This member runs across one end of a welding table's frame, carries three beams and stands on two legs. Positions are from its mid-length.

- Beams cross it at 0 and ±600. Each has a saddle 61 wide with 8 mm corners, its roof 30 below the beam's top.
- Legs stand at ±550. Their gussets lie on both upright faces, 60 apart, and are bolted through at ±392, ±515 and ±670, 5 mm below the centre line.
- Each bolt is M12 and squeezes with 33 kN. It runs in a steel spacer 20 mm in diameter and 60 long, which must be fixed in the member without standing proud.
- Coupling flanges sit on the ends, their backs at ±740. Stub tubes, 60 square, join the outer face at ±450.
- Worst load: 3.74 kN down from the middle beam.
- Indoors, under weld spatter; 600 a year.

The saddles and the gussets both call for a 60 mm square, which is a stock hollow section. I take 60 x 60 x 4 in S235, sawn square to 1,480.

Between the legs the middle beam bends it with 3,740 x 1,100 / 4 = 1,030 Nm. Over 14,500 mm³ that is 71 MPa, well under 0.6 of yield. The beams carry the saddles, so the tube needs no cut at mid-length, where this moment peaks.

The gusset bolts are the harder problem, since 33 kN would bear on hollow 4 mm cheeks. The spacers take that squeeze. Their 20 mm holes go through both cheeks and are countersunk to 25. The weld lies in this groove, 2.5 deep, and can be dressed flush so that the gussets lie flat.

The model, in CadQuery:

```python
"""Cross tube, standing on one end; its underside is +x. The countersinks take the spacers' welds."""

import cadquery as cq

TUBE = 60
TUBE_RADIUS = 8
WALL = 4
PLATE = 10
FRAME_WIDTH = 1500
LEG_Y = 550
GUSSET_BOLTS, GUSSET_BOLT_DROP = (-158, -35, 120), 5
SPACER, SPACER_GROOVE = 20, 25
CROSS_LENGTH = FRAME_WIDTH - 2 * PLATE
CROSS_HOLES = [CROSS_LENGTH / 2 + s * (LEG_Y + y) for s in (-1, 1) for y in GUSSET_BOLTS]


def square_tube(size, length):
    """A length of hollow section standing on z = 0."""
    return (
        cq.Workplane("XY")
        .rect(size, size)
        .extrude(length)
        .edges("|Z")
        .fillet(TUBE_RADIUS)
        .faces("|Z")
        .shell(-WALL)
    )


tube = (
    square_tube(TUBE, CROSS_LENGTH)
    .copyWorkplane(cq.Workplane("XZ", origin=(GUSSET_BOLT_DROP, -TUBE / 2, 0)))
    .pushPoints([(0, z) for z in CROSS_HOLES])
    .cskHole(SPACER, SPACER_GROOVE, 90, depth=TUBE / 2)
    .copyWorkplane(cq.Workplane("ZX", origin=(GUSSET_BOLT_DROP, TUBE / 2, 0)))
    .pushPoints([(z, 0) for z in CROSS_HOLES])
    .cskHole(SPACER, SPACER_GROOVE, 90, depth=TUBE / 2)
)

result = tube
```
